Under the nose of a patrol robot, a row of magnetic sensors reads a track in the road whose upright field is only about 0.5 mT. The part houses their board, which is 260 × 30 mm, stands upright across the robot, and has M3 pillars at X -125, 20 and 125, 9 and 29 mm below the chassis floor. Datum is the lower front edge of the chassis. M4 threads wait in its front face at X ±125, 15 mm up, and in its floor at X ±110, 98 mm back. A cable comes down through the floor at X 60, 51 mm back; the grommet of another begins 108 mm back and must stay free. Ramps limit the depth to 40 mm below the floor. Expect spray and thrown grit, and build 60 a year.

Steel would draw the weak field away from the sensors, so the box is aluminium, which lets a steady field through. Sheet 5052 of 1.5 mm bends without cracking and, powder coated, stands the spray.

One blank folds to an open tray, 294 mm wide, 86.5 long and 38 deep, with the chassis floor as its lid. That leaves 2 mm to the ramp limit. The front wall runs on upward past the floor and lies flat on the chassis face for its two screws. The rear wall turns outward into a 22 mm flange for the other two, and ends 1 mm short of the second cable's grommet.

The rear wall has six 3.4 mm holes for the board's pillars, so the board is fitted on the bench and goes up with the box. The corners stay open, as welding thin sheet would warp it; foam at each end has to shut them.

Water that runs down the chassis face can creep in behind the front wall, where the foam at the ends would keep it, and the board's lower edge stands only 2.5 mm above the tray's floor. So the floor has two 8 mm drain holes, at X ±100 and 40 mm back. Over 5 mm holes surface tension could hold water about 2.7 mm deep, which still reaches the board; 8 mm holes let it go. A little spray and grit can come up through them, but they lie 28 mm ahead of the board, which is varnished.

The model, in CadQuery:

```python
"""Sensor box. Aluminium, so that the field of the magnetic track passes.

Drawn in the robot's axes, with the front toward -Y and Z up from the road: the chassis's lower front edge, the brief's datum, lies at Y = -283, Z = 84.
"""

import cadquery as cq

SIDES = RIGHT, LEFT = -1, 1
TUB_Y = (-280, 200)
PLATE = 3
FLOOR_Z = 84
BOX_HALF, BOX_Y, BOX_Z, BOX_T = 147, (-284.5, -198), 46, 1.5  # the track sensor's box
CLEAR = {2: 2.4, 3: 3.4, 4: 4.5, 5: 5.5, 6: 6.6, 8: 9}


def bend(sheet, middles, r):
    """Rounds the edges of a folded sheet that have their middles at the given points."""
    for p in middles:
        sheet = sheet.edges(cq.selectors.NearestToPointSelector(p)).fillet(r)
    return sheet


BOX_FRONT_SCREWS = [(s * 125, 99) for s in SIDES]  # in (X, Z)
BOX_REAR_SCREWS = [(s * 110, BOX_Y[1] + 13) for s in SIDES]
TRACK_HOLES = [(x, (BOX_Z + FLOOR_Z) / 2 + s * 10) for x in (-125, 20, 125) for s in SIDES]  # in (X, Z)
BOX_DRAINS, BOX_DRAIN_D = [(s * 100, TUB_Y[0] - PLATE + 40) for s in SIDES], 8  # wide enough that no water hangs in them

(y0, y1), gap = BOX_Y, 2 * BOX_T + 1.5
t = BOX_T

# Front, floor, rear wall and rear flange, folded from one strip
strip = (
    cq.Workplane("YZ")
    .polyline([
        (y0, 108), (y0, BOX_Z), (y1, BOX_Z), (y1, FLOOR_Z - t), (y1 + 22, FLOOR_Z - t),
        (y1 + 22, FLOOR_Z), (y1 - t, FLOOR_Z), (y1 - t, BOX_Z + t), (y0 + t, BOX_Z + t), (y0 + t, 108),
    ])
    .close()
    .extrude(BOX_HALF - gap, both=True)
)
strip = bend(strip, [(0, y0, BOX_Z), (0, y1, BOX_Z), (0, y1 - t, FLOOR_Z)], 2 * t)
strip = bend(strip, [(0, y0 + t, BOX_Z + t), (0, y1 - t, BOX_Z + t), (0, y1, FLOOR_Z - t)], t)

# Floor and sides
inner, middle = BOX_HALF - t, (y0 + y1) / 2
channel = (
    cq.Workplane("XZ", origin=(0, y0 + gap, 0))
    .polyline([
        (-BOX_HALF, FLOOR_Z), (-BOX_HALF, BOX_Z), (BOX_HALF, BOX_Z), (BOX_HALF, FLOOR_Z),
        (inner, FLOOR_Z), (inner, BOX_Z + t), (-inner, BOX_Z + t), (-inner, FLOOR_Z),
    ])
    .close()
    .extrude(-(y1 - y0 - 2 * gap))
)
channel = bend(channel, [(s * BOX_HALF, middle, BOX_Z) for s in SIDES], 2 * t)
channel = bend(channel, [(s * inner, middle, BOX_Z + t) for s in SIDES], t)

# The front and the sides reach past the bends, up to the corners
front = cq.Workplane("XY", origin=(0, y0, BOX_Z + gap)).box(
    2 * BOX_HALF, t, 108 - BOX_Z - gap, centered=(True, False, False)
)
box = strip.union(channel).union(front)
for side in SIDES:
    wall = cq.Workplane("XY", origin=(side * (BOX_HALF - t / 2), y0 + t + 0.4, BOX_Z + gap)).box(
        t, y1 - y0 - t - 0.4, FLOOR_Z - BOX_Z - gap, centered=(True, False, False)
    )
    box = box.union(wall)

box = (
    box.copyWorkplane(cq.Workplane("XZ", origin=(0, y0, 0)))
    .pushPoints(BOX_FRONT_SCREWS)
    .circle(CLEAR[4] / 2)
    .cutBlind(-t)
    .copyWorkplane(cq.Workplane("XY", origin=(0, 0, FLOOR_Z - t)))
    .pushPoints(BOX_REAR_SCREWS)
    .circle(CLEAR[4] / 2)
    .cutBlind(t)
    .copyWorkplane(cq.Workplane("XZ", origin=(0, y1, 0)))
    .pushPoints(TRACK_HOLES)
    .circle(CLEAR[3] / 2)
    .cutBlind(t)
    .copyWorkplane(cq.Workplane("XY", origin=(0, 0, BOX_Z)))
    .pushPoints(BOX_DRAINS)
    .circle(BOX_DRAIN_D / 2)
    .cutBlind(t)
)

result = box
```
